Work in a milling vise is squeezed against this jaw, which must not slide or tip. It stands on two ground ways, 16 to 40 mm either side of the centre line. Measured back from the rear of its hardened plate, the ways end at 28.5 mm and a cross slot, 6 mm wide and 3 mm deep, is centred at 14.25 mm; around that centre lie four M5 threads, 15 mm deep, on a 14 × 66 mm grid. A nut passes between the ways, 6 mm below their tops. The plate is 84 × 24 × 10.5 mm, with two M6 × 16 screws 24 mm either side of centre and 12 mm up, whose heads bear 4 mm from its back. Grip reaches 19 kN and may act as high as 24 mm. Cutting fluid is always present; 3,000 jaws are made a year.

Thrust and tipping are taken separately. A tongue, 5.97 mm wide, fits the cross slot and takes the thrust: 19 kN / (48 mm of way × 2.8 mm) = 141 MPa. It is 0.2 mm shallower than the slot, so the jaw seats on the ways.

Four M5 × 30 screws of class 12.9 resist tipping. A grip 24 mm up gives 19 kN × 25.4 mm = 483 N m about the rear edge, or about 10 kN on each front screw, against 12 kN of preload. Counterbores 5.5 mm deep sink the heads and leave 13.5 mm of thread in the ways.

The jaw is a plain block, 80 × 28.5 × 22 mm, so it is sawn from C45 flat bar, milled and ground. The plate's M6 holes are tapped 14 mm deep for the 12 mm of screw that enters.

The model, in OpenSCAD:

```openscad
// Fixed jaw.

$fn = 96;

EDGE = 0.5;
BED_L = 198;
JAW_W = 80;
CLOSE_X = 60;
JAW_H = 22;
PLATE_T = 10.5;
PLATE_SCREW_Y = 24;
PLATE_SCREW_Z = 12;
FIXED_L = BED_L / 2 - CLOSE_X - PLATE_T;
TONGUE_W = 6;
TONGUE_H = 3;
JAW_SCREW_GRID = [14, 66];
JAW_SCREW_BORE = [9.5, 5.5];
JAW_SCREW_HOLE = 5.5;
M6 = [6, 5];
PLATE_TAP = [14, 17];
KEY_PLAY = 0.03;

thread = M6[0];
drill = M6[1];
tapped = PLATE_TAP[0];
drilled = PLATE_TAP[1];

eps = 0.01;

module tongue() {
    width = TONGUE_W - KEY_PLAY;
    height = TONGUE_H - 0.2;
    translate([(FIXED_L - width) / 2, -JAW_W / 2, -height])
        cube([width, JAW_W, height + eps]);
}

// Stepped hole, going down from z = 0
module cbore_hole(d, cbore_d, cbore_depth, depth) {
    translate([0, 0, -depth])
        cylinder(d = d, h = depth + eps);
    translate([0, 0, -cbore_depth])
        cylinder(d = cbore_d, h = cbore_depth + eps);
}

module jaw_screw_hole() {
    bore_r = JAW_SCREW_BORE[0] / 2;
    chamfer = EDGE / 2;
    cbore_hole(JAW_SCREW_HOLE, JAW_SCREW_BORE[0], JAW_SCREW_BORE[1], JAW_H + eps);
    translate([0, 0, -chamfer])
        cylinder(r1 = bore_r, r2 = bore_r + chamfer + eps, h = chamfer + eps);
}

difference() {
    union() {
        translate([0, -JAW_W / 2, 0])
            cube([FIXED_L, JAW_W, JAW_H]);
        tongue();
    }

    for (x = [-1, 1], y = [-1, 1])
        translate([FIXED_L / 2 + x * JAW_SCREW_GRID[0] / 2, y * JAW_SCREW_GRID[1] / 2, JAW_H])
            jaw_screw_hole();

    for (y = [-PLATE_SCREW_Y, PLATE_SCREW_Y])
        translate([0, y, PLATE_SCREW_Z])
            rotate([0, -90, 0])
                cbore_hole(drill, thread, tapped, drilled);
}
```
